A pool cleaner with two leaning tubes gets caught on ladders. We want a round guard on the front tube that slides off obstacles, no more than 320 mm across, and removable without tools.

Datum: the front tube's axis; z runs up it from a ledge on the body; x points to the rear tube. The body's socket is 37.4 mm in diameter up to z = 12.6, then the tube is 32 mm. The rear tube stands at x = 43. Over the ledge, from z = 2.9, a U-shaped rib 2.8 mm thick runs round the front at a radius of 21.2 mm, its legs ending at x = 11.5. A gap in its middle, 16.6 mm wide, lets the band below through. Before the band, the rear bumper strap and the hose are fitted, the guard comes down over the head on the tubes' top, 96 × 53 mm, 48 mm forward of its place. Then it goes on from the front.

A band, the float arm, 15 × 4.5 mm, comes up out of a clip under the ledge and must pass in front: its middle is at x = −24 at z = 0, x = −25.5 at z = 14.6, and x = −30 at z = 32.6. A float snaps on at x = −125, z = 45.5, through a plate 2.5 mm thick. Its peg is 9 mm long, with prongs 10 and 6 mm wide.

People lift the cleaner by the front rim with 20 N. 30,000 a year.

It has to flex and snap, so it is PP. The rim is 284 mm across its flange. Five spokes stand at 60°, and the sixth place stays open for the rear tube.

The hub is a U that slides on from the front. Its 2.8 mm lip runs between ledge and rib with 0.1 mm of play, and two tabs lock behind the rib's legs. Higher up, two ribs bear on the tube, so the hub can't tip.

The band passes through an eye between the hub's front wall and the front spoke. Outside the eye, at a radius of 43 mm, the spoke is about 30 mm wide and 4.3 mm thick. If it carried the 20 N alone, the stress would be 20 × 97 / (30 × 4.3² / 6) ≈ 21 MPa, bearable for a short lift. The spokes narrow toward the rim, where the moment falls.

The float's hole has a wide and a narrow end, so the peg fits one way only. A two-plate mould parts along the dished spokes.

The model, in CadQuery:

```python
"""Deflector ring."""

import math
import cadquery as cq

WALL = 2.5
THIN_WALL = 2
DRAFT = 1
BORE_DRAFT = 0.6
PLAY = 0.2
CLIP_BARB = 0.8
TUBE_D = 32
TUBE_PITCH = 43
SOCKET_R = 18.7
CLIP_RIB = 2.8
RING_R, RING_FLANGE_R, RIM_Z, RIM_TOP = 140, 142, 38.5, 46.5
RIM_LEDGE_R = 134
SPOKE_ROOT_R, SPOKE_Z, SPOKE_FILLET = 10, 25.5, 6
SPOKE_THICK, SPOKE_WIDTH = (4.6, 3.6), (34, 18)     # at the hub and at the rim
SPOKES, SPOKE_PITCH = 5, 60                         # the place of a sixth stays open for the tubes
HUB_HEIGHT, HUB_WALL = 35, 3
RING_LIP = 2.8
U_CLIP_R, U_CLIP_LEG, HUB_LEG, HUB_GUSSET = 21.2, 11.5, 15, 29
HUB_R_OUT = U_CLIP_R + 0.15 + HUB_WALL
BRIDGE_X, BRIDGE_Z, BRIDGE_RIB_Y = (-22.4, -19.9), 13, 5            # the hub's front wall, behind the arm
LOOP_X, LOOP_HALF_WIDTH, LOOP_Z, LOOP_LEAN = -35.8, 8.3, 16, 18.3
LOOP_ROOT, EYE_CORNER = (-10, 20.6), (-19.8, 14.4)
FLOAT_SEAT_X, FLOAT_SEAT_Z, FLOAT_SEAT = -125, 45.5, (17, 18)
PEG = 9
PRONG_WIDTHS = (10, 6)                              # front and rear: the float goes in one way only


def slope(degrees):
    return math.tan(math.radians(degrees))


def turned(*points):
    """A solid of revolution about z, from its (radius, z) corners."""
    return cq.Workplane("XZ").polyline(points).close().revolve(360, (0, 0, 0), (0, 1, 0))


def flared(faces, z, height, draft=DRAFT):
    """Solids that start from these faces at z and widen with the draft, up or down, with sharp corners."""
    solids = []
    for face in faces:
        start = face.outerWire()
        end = start.offset2D(abs(height) * slope(draft), "intersection")[0]
        solids.append(cq.Solid.makeLoft([start.moved(cq.Location((0, 0, z))), end.moved(cq.Location((0, 0, z + height)))]))
    return cq.Workplane().newObject(solids)


def u_outline(radius, leg):
    """Round toward -x, with straight sides to x = leg."""
    return (
        cq.Sketch()
        .arc((0, radius), (-radius, 0), (0, -radius))
        .segment((leg, -radius))
        .segment((leg, radius))
        .close()
        .assemble()
    )


def spoke_side(share, to_z):
    """All that lies between this height and the dished spokes, at this share of their thickness."""
    hub, rim = SPOKE_Z + share * SPOKE_THICK[0], RIM_Z + share * SPOKE_THICK[1]
    return turned((0, to_z), (0, hub), (SPOKE_ROOT_R, hub), (RIM_LEDGE_R - 2, rim), (RING_R - 1, rim), (RING_R - 1, to_z))


def loop(wall, bottom, top, back):
    """The eye that the float arm passes through. Its front leans out under the spoke, and its sides run back through these corners into the hub."""
    plans = []
    for z in (bottom, top):
        spread = (z - LOOP_Z) * slope(DRAFT)
        side = [(LOOP_X - wall - (z - LOOP_Z) * slope(LOOP_LEAN), LOOP_HALF_WIDTH + wall + spread), *((x + spread / 2, y + spread) for x, y in back)]
        points = [(x, -y) for x, y in side] + side[::-1]
        plan = (
            cq.Sketch()
            .polygon(points + points[:1])
            .vertices(">X").fillet(1)
            .reset()
            .vertices("<X").fillet(2 + wall)
            .reset()
        )
        plans.append(plan.moved(cq.Location((0, 0, z))))
    return cq.Workplane().placeSketch(*plans).loft()


def ring_eye():
    return loop(0, BRIDGE_Z, RIM_TOP, [EYE_CORNER, (BRIDGE_X[0], LOOP_HALF_WIDTH + 1)])


def arm_notch():
    """Where the arm leaves its clip, it passes through the foot of the hub."""
    plan = cq.Sketch().push([(-HUB_R_OUT, 0)]).rect(2 * HUB_R_OUT, 2 * LOOP_HALF_WIDTH).reset()
    return flared(plan, BRIDGE_Z, -BRIDGE_Z - 1, BORE_DRAFT)


def ring_hub_room():
    top, bore, mouth = RIM_TOP, SOCKET_R + 0.15, TUBE_PITCH
    room = flared(u_outline(U_CLIP_R + 0.15, mouth), RING_LIP, top - RING_LIP, BORE_DRAFT)
    # a tab on each side locks behind the body's U clip
    tab = [(U_CLIP_LEG + 0.3, U_CLIP_R + 1), (U_CLIP_LEG + 0.3, U_CLIP_R - CLIP_BARB), (U_CLIP_LEG + 1, U_CLIP_R - CLIP_BARB), (HUB_LEG - 0.3, U_CLIP_R + 0.4)]
    for side in (1, -1):
        room = room.cut(
            cq.Workplane("XY", origin=(0, 0, RING_LIP))
            .polyline([(x, side * y) for x, y in tab])
            .close()
            .extrude(CLIP_RIB)
        )
    # the lip runs under the U clip
    lip = cq.Workplane("XY", origin=(0, 0, -1)).placeSketch(u_outline(bore, mouth)).extrude(RING_LIP + 1)
    return room.union(lip)


def ring_hub():
    """A U whose legs run on as gussets under the rear spokes."""
    rear = (
        cq.Workplane("XZ")
        .polyline([(HUB_LEG, 0), (HUB_LEG + 0.2, BRIDGE_Z), (HUB_GUSSET, SPOKE_Z + 4), (HUB_GUSSET, HUB_HEIGHT), (RING_R, HUB_HEIGHT), (RING_R, 0)])
        .close()
        .extrude(RING_R, both=True)
    )
    return flared(u_outline(HUB_R_OUT, HUB_GUSSET), 0, HUB_HEIGHT).cut(rear)


def hub_bridge():
    """A flat wall closes the hub behind the arm, and two ribs on it bear on the tube."""
    wall = (
        cq.Workplane("XY", origin=(BRIDGE_X[1] - THIN_WALL / 2, 0, BRIDGE_Z))
        .rect(THIN_WALL, 2 * LOOP_HALF_WIDTH + THIN_WALL)
        .extrude(HUB_HEIGHT - BRIDGE_Z, taper=BORE_DRAFT)
    )
    rib_x = BRIDGE_X[1] - 1 + TUBE_D / 4
    rib_plan = (
        cq.Sketch()
        .push([(rib_x, BRIDGE_RIB_Y), (rib_x, -BRIDGE_RIB_Y)])
        .rect(TUBE_D / 2, THIN_WALL)
        .reset()
        .circle(TUBE_D / 2 + 0.05, mode="s")
    )
    ribs = (
        cq.Workplane("XY", origin=(0, 0, BRIDGE_Z))
        .placeSketch(rib_plan)
        .extrude(HUB_HEIGHT - BRIDGE_Z, taper=BORE_DRAFT)
    )
    return wall.union(ribs).intersect(spoke_side(1, 0))


def float_seat_plan(length, width, radius):
    return cq.Sketch().push([(FLOAT_SEAT_X, 0)]).rect(length, width).reset().vertices().fillet(radius).reset()


def float_seat_room():
    """The hollow under the float's seat."""
    plan = float_seat_plan(FLOAT_SEAT[0] - 2 * THIN_WALL, FLOAT_SEAT[1] - 2 * THIN_WALL, 2)
    return flared(plan, FLOAT_SEAT_Z - WALL, -RIM_TOP / 3)


def spoke_windows():
    """The openings between the spokes."""
    side = list(zip((SPOKE_ROOT_R + 4, RING_R), SPOKE_WIDTH))
    spoke = [(r, -width / 2) for r, width in side] + [(r, width / 2) for r, width in side[::-1]]
    plan = (
        cq.Sketch()
        .circle(RIM_LEDGE_R)
        .push([cq.Location((0, 0, 0), (0, 0, 1), (i + 1) * SPOKE_PITCH) for i in range(SPOKES)])
        .polygon(spoke + spoke[:1], mode="s")
        .reset()
        .circle(HUB_R_OUT, mode="s")
    )
    windows = [
        face.fillet2D(SPOKE_FILLET, [corner for corner in face.Vertices() if math.hypot(corner.X, corner.Y) > HUB_R_OUT + 2 and abs(corner.Y) > 1])
        for face in plan
    ]
    return flared(windows, RIM_TOP, -RIM_TOP / 2)


# the hub, the eye and the wall between them rise into the spokes, and end flush with their top
spider = (
    spoke_side(0, RIM_TOP)
    .cut(spoke_windows())
    .union(ring_hub())
    .union(loop(WALL, LOOP_Z, HUB_HEIGHT, [LOOP_ROOT]))
    .intersect(spoke_side(1, 0))
    .cut(ring_hub_room())
    .union(hub_bridge())
    .cut(ring_eye())
    .cut(arm_notch())
)

ring = turned(
    (RING_R - WALL, RIM_Z), (RING_R - 0.2, RIM_Z), (RING_R, RIM_TOP - 1.6), (RING_FLANGE_R, RIM_TOP - 1.6), (RING_FLANGE_R, RIM_TOP), (RING_R - WALL + 0.2, RIM_TOP)
).union(spider)
# the float's seat
ring = ring.union(flared(float_seat_plan(*FLOAT_SEAT, 4), FLOAT_SEAT_Z, RIM_Z + 0.5 - FLOAT_SEAT_Z)).cut(float_seat_room())
for end, width in zip((-1, 1), PRONG_WIDTHS):
    ring = ring.cut(
        cq.Workplane("XY", origin=(FLOAT_SEAT_X + end * (PEG + PLAY) / 4, 0, FLOAT_SEAT_Z))
        .box((PEG + PLAY) / 2, width + PLAY, 3 * WALL)
    )

result = ring
```
